At each end of a picking robot's six carbon rods, a socket joins the 20 mm tube to an 18 mm ball and passes up to 1.7 kN along the rod. From the ball's centre, it holds a pressed-in plastic cup 22 mm across that reaches 11 mm behind the centre and 1.5 mm in front, with a 4.9 mm bevel at its back, and 32 mm along the rod a 4 mm cross pin carries spring holders that begin 12.2 mm to each side. The ball sits on the end of a bar up to 20 mm across whose end face is 15 mm from the ball's centre; between them the ball's stud has a collar 13.5 mm across, its face 11 mm from the ball's centre. The rod leans up to 46 degrees toward that bar. Worn cups are changed on site with hand tools, weight counts because the rods are accelerated at 5 g, and 2,400 are needed a year.

Light weight and 2,400 a year point to 6061-T6 bar, turned and then milled on one side, and anodised.

A 30 mm dome surrounds the cup with 4 mm of metal at side and back, thinning to 2.4 mm at the edges of the bevel. A 5 mm hole through the dome lets a punch drive out a worn cup. The sleeve is 24 mm across, so it just clears the spring holders, and takes the tube 30 mm deep in a 20.2 mm bore. The bond sees 1700 N / (π x 20 x 30 mm²) = 0.9 MPa. A 3.5 mm hole from the bore's floor to the pin hole lets air out while the tube is bonded.

The side toward the bar decides the shape. Leaning 46 degrees, the rod brings the bar's edge to 3.2 mm from its own axis and the collar's to 2.8 mm, inside a full sleeve. That side is therefore milled away to 1.5 mm past the ball's centre, which clears the bar by 1.7 mm and the collar by 1.3 mm, and ramps out to the full sleeve between 19 and 38 mm.

The model, in build123d:

```python
"""Socket."""

import math
from build123d import *

LEAD = 0.5  # lead-in chamfers
HEAD_D, SLEEVE_D, SLEEVE_L, SLEEVE_EDGE, TUBE_SEAT = 30, 24, 72, 1, 42
RAMP_FROM, RAMP_TO, RAMP_R = 19, 38, 7
PUNCH_D = 5  # through the dome: a worn insert is driven out by it
INSERT_D = 22
INSERT_H = 11
INSERT_CONE = 4.8
CUP_LIP = 1.5
ROD_D = 20
GLUE = 0.2
ROD_VENT_D = 3.5
ANCHOR_Z = 32
ANCHOR_D = 4
GRIP = 0.03  # pins are pressed into holes that are reamed under by this


def tan(angle):
    return math.tan(math.radians(angle))


def near(vertices, *points):
    return [min(vertices, key=lambda v: math.hypot(v.X - x, v.Y - y)) for x, y in points]


def rounded(corners):
    """A face through corners (x, y) or (x, y, radius)."""
    with BuildSketch(mode=Mode.PRIVATE) as outline:
        with BuildLine():
            Polyline(*[c[:2] for c in corners], close=True)
        make_face()
        for corner in corners:
            if len(corner) > 2:
                fillet(near(outline.vertices(), corner[:2]), corner[2])
    return outline.sketch


def revolved(corners):
    """A body of revolution about z from its half section (radius, z[, corner radius])."""
    with BuildPart(mode=Mode.PRIVATE) as body:
        with BuildSketch(Plane.XZ):
            add(rounded(corners))
        revolve(axis=Axis.Z)
    return body.part


def drilled(d, depth):
    """A blind hole down from z = 0, with the drill's point."""
    return revolved([(0, 0), (0, -depth - d / 2 * tan(31)), (d / 2, -depth), (d / 2, 0)])


def seat(d, depth):
    """A flat-bottomed or through bore down from z = 0, with its lead-in."""
    return revolved([(0, 0), (0, -depth), (d / 2, -depth), (d / 2, -LEAD), (d / 2 + LEAD, 0)])


def cut(shape, *places):
    with Locations(*places):
        add(shape, mode=Mode.SUBTRACT)


TO_X = Rot(0, 90, 0)
FROM_Y = Rot(90, 0, 0)


def socket_relief():
    """What is cut from the inner side, in y and z."""
    out = CUP_LIP - SLEEVE_D
    return rounded([(-CUP_LIP, -HEAD_D), (-CUP_LIP, RAMP_FROM, RAMP_R), (out, 2 * RAMP_TO - RAMP_FROM), (out, -HEAD_D)])


r, floor = INSERT_D / 2, -INSERT_H - CUP_LIP
with BuildPart() as socket:
    Sphere(HEAD_D / 2)
    add(revolved([(0, 0), (SLEEVE_D / 2, 0), (SLEEVE_D / 2, SLEEVE_L - SLEEVE_EDGE), (SLEEVE_D / 2 - SLEEVE_EDGE, SLEEVE_L), (0, SLEEVE_L)]))
    cut(seat(ROD_D + GLUE, SLEEVE_L - TUBE_SEAT), (0, 0, SLEEVE_L))
    cut(drilled(ROD_VENT_D, TUBE_SEAT - ANCHOR_Z), (0, 0, TUBE_SEAT))
    with BuildSketch(Plane.YZ):
        add(socket_relief())
    extrude(amount=HEAD_D, both=True, mode=Mode.SUBTRACT)
    with Locations(FROM_Y * Pos(0, 0, CUP_LIP)):
        add(revolved([(0, 0), (0, floor), (r - INSERT_CONE, floor), (r, floor + INSERT_CONE), (r, -LEAD), (r + LEAD, 0)]), mode=Mode.SUBTRACT)
        Hole(PUNCH_D / 2)
    with Locations(Pos(0, 0, ANCHOR_Z) * TO_X):
        Hole((ANCHOR_D - GRIP) / 2)

result = socket.part
```
